When the pump of a pool robot stops, the dirt in its basket must not fall back out through the inlet. The inlet ends in a level collar, open 164 x 22 mm inside with a rim 2 mm wide. Measured from a row of three screws, the opening runs from 8 to 30 mm. The screws stand 60 mm apart on round collars of 5.8 mm, 1.3 mm high, under 9 mm washers. While the pump runs, water comes up at about 0.8 m/s and has to push the closure well open; when it stops, the closure must return by itself. Chlorinated water, sand and leaves pass all the time. 30,000 a year.

A hinge with a pin would jam on sand. A sheet of EPDM is both lid and hinge, stands chlorine, and is cut flat on a steel-rule die with no mould.

The thickness decides whether it opens. Water at 0.8 m/s presses with 0.3 kPa, or 1.1 N on the opening, about 14 mm from the washers: 16 N mm. As this load is spread over the sheet, bending 1.5 mm by 50° at the free edge takes about 3 x 4 x 48 x 0.87 / 28 = 18 N mm, so the flow opens it by about 45°. At 3 mm it would take eight times that, and the flow would open it by only about 6°. Its own spring and weight close it again.

It measures 170 x 37.5 mm and covers the rim to just past its outer edge on three sides. The three 6 mm holes fit over the collars; as these are 0.2 mm lower than the sheet, the washers pinch it without crushing it. Corners are rounded to 3 mm.

The model, in build123d:

```python
"""Inlet flap. Keeps the dirt in when the pump stops.."""

from build123d import *

DRAFT = 0.6
CUT = Mode.SUBTRACT
COLLAR_HOLE = 6
MOUTH_X = 82
MOUTH_YS = (-68, -46)
FLAP_SCREWS = (-60, 0, 60)
FLAP_SCREW_Y = -76
FLAP_T = 1.5


def grown(ends, by):
    return ends[0] - by, ends[1] + by


def raise_(sketch, start, end, draft=DRAFT, mode=Mode.ADD, plane=Plane.XY):
    """Extrudes a flat sketch from height start on the plane to height end; it narrows on the way by the draft."""
    prism = extrude(sketch.faces(), abs(end - start), taper=draft, mode=Mode.PRIVATE)
    solids = [solid if solid.center().Z * (end - start) > 0 else solid.mirror(Plane.XY) for solid in prism.solids()]
    add([plane.offset(start) * solid for solid in solids], mode=mode)


def oblong(xs, ys, r=0):
    with BuildSketch(mode=Mode.PRIVATE) as sketch:
        with Locations((sum(xs) / 2, sum(ys) / 2)):
            size = abs(xs[1] - xs[0]), abs(ys[1] - ys[0])
            RectangleRounded(*size, r) if r else Rectangle(*size)
    return sketch.sketch


def pad(xs, ys, start, end, r=0, draft=DRAFT, mode=Mode.ADD, plane=Plane.XY):
    """A drafted block, rib or pocket."""
    raise_(oblong(xs, ys, r), start, end, draft, mode, plane)


def peg(spots, d, start, end, draft=DRAFT, mode=Mode.ADD, plane=Plane.XY):
    """Drafted round bosses or holes."""
    with BuildSketch(mode=Mode.PRIVATE) as sketch:
        with Locations(*spots):
            Circle(d / 2)
    raise_(sketch.sketch, start, end, draft, mode, plane)


def bore(spots, d, start, end, plane=Plane.XY):
    peg(spots, d, start, end, 0, CUT, plane)


with BuildPart() as flap:
    pad(grown((-MOUTH_X, MOUTH_X), 3), (-5, MOUTH_YS[1] + 2.5 - FLAP_SCREW_Y), 0, FLAP_T, 3, 0)
    bore([(x, 0) for x in FLAP_SCREWS], COLLAR_HOLE, 0, FLAP_T)

result = flap.part
```
